We need the front strip of a laboratory cabinet, between its door and its worktop. It closes the pump bay and, on the right, a bay with mains switchgear, so it may have no opening that a finger could enter. It also steadies the door's upper pivot.

From the cabinet's left face (x), its front (y) and the ground (z): the door ends at z 709 and the worktop's rim starts at z 921. The left wall's post, x 0 to 40, and the switchgear bay, x 500 to 880 and z 714 to 918, both begin at y 22. The bay's partition at x 500 comes forward to y 2, between z 718 and 914. All are steel sheet.

A 14 mm high steel block with a 6 mm bore stands on the strip's lower edge. The door's pin hangs through it at x 9, y 9, and the 5 kg door pulls it sideways with about 25 N. Yearly need: 100.

A plain strip 880 mm long would be floppy and would not reach the post and the bay, 22 mm behind the front. I fold a shallow pan from 1.52 mm DC01 steel, 880 × 204 mm, with 22 mm flanges on all four sides. The flanges stiffen the face and reach the post and the bay, where they are welded. Laser and press brake need no special tool for 100 a year, and the powder coat goes on with the whole cabinet.

The pan runs from z 714 to 918. That leaves 5 mm over the door and 3 mm under the worktop's rim. The 1.52 mm face clears the partition by 0.5 mm.

The lower flange carries the pivot block. Its 6.6 mm hole leaves 0.3 mm round the pin, so the block's bore guides the door and the thin sheet does not wear. The corners are relieved, so that the flanges fold freely and close to 0.2 mm.

CAD program (OpenSCAD, mm):

```openscad
// Fascia, lying on its face: x from the cabinet's left face, y down from the strip's top edge (918 above the ground), z back from the cabinet's front.

$fn = 96;

SHEET = 1.52;
BEND_ZONE = 2 * SHEET;
CLEAR_6 = 6.6;
WIDTH = 880;
OVERHANG_Z = 714;
WORKTOP_Z = 945;
RAIL = 25.4;
CASE_Z = WORKTOP_Z - SHEET - RAIL;
POST_Y = 22;
PIVOT = 9;
eps = 0.01;

// A rectangle from the origin with its two lower corners rounded.
module trough(width, depth, r) {
    hull() {
        for (x = [r, width - r])
            translate([x, r]) circle(r);
        translate([0, depth - 1]) square([width, 1]);
    }
}

// Section of sheet with a flange folded up at each end, bent to an inside radius of one thickness.
module sheet_section(width, depth) {
    difference() {
        trough(width, depth, 2 * SHEET);
        translate([SHEET, SHEET]) trough(width - 2 * SHEET, depth, SHEET);
    }
}

// Sheet on z = 0 with four flanges folded up, and relieved corners that close to 0.2.
module pan(length, width, depth) {
    relief = BEND_ZONE + 0.5;
    difference() {
        union() {
            translate([0, width - BEND_ZONE, 0])
                rotate([90, 0, 0])
                    linear_extrude(width - 2 * BEND_ZONE) sheet_section(length, depth);
            translate([BEND_ZONE, 0, 0])
                rotate([90, 0, 90])
                    linear_extrude(length - 2 * BEND_ZONE) sheet_section(width, depth);
            for (x = [0, length - SHEET])
                translate([x, 0, BEND_ZONE])
                    cube([SHEET, width, depth - BEND_ZONE]);
            for (y = [0, width - SHEET])
                translate([SHEET + 0.2, y, BEND_ZONE])
                    cube([length - 2 * (SHEET + 0.2), SHEET, depth - BEND_ZONE]);
        }
        for (x = [0, length], y = [0, width])
            translate([x - relief, y - relief, -eps])
                cube([2 * relief, 2 * relief, relief + eps]);
    }
}

difference() {
    pan(WIDTH, CASE_Z - OVERHANG_Z, POST_Y);
    translate([PIVOT, CASE_Z - OVERHANG_Z + eps, PIVOT])
        rotate([90, 0, 0])
            cylinder(d = CLEAR_6, h = SHEET + 2 * eps);
}
```
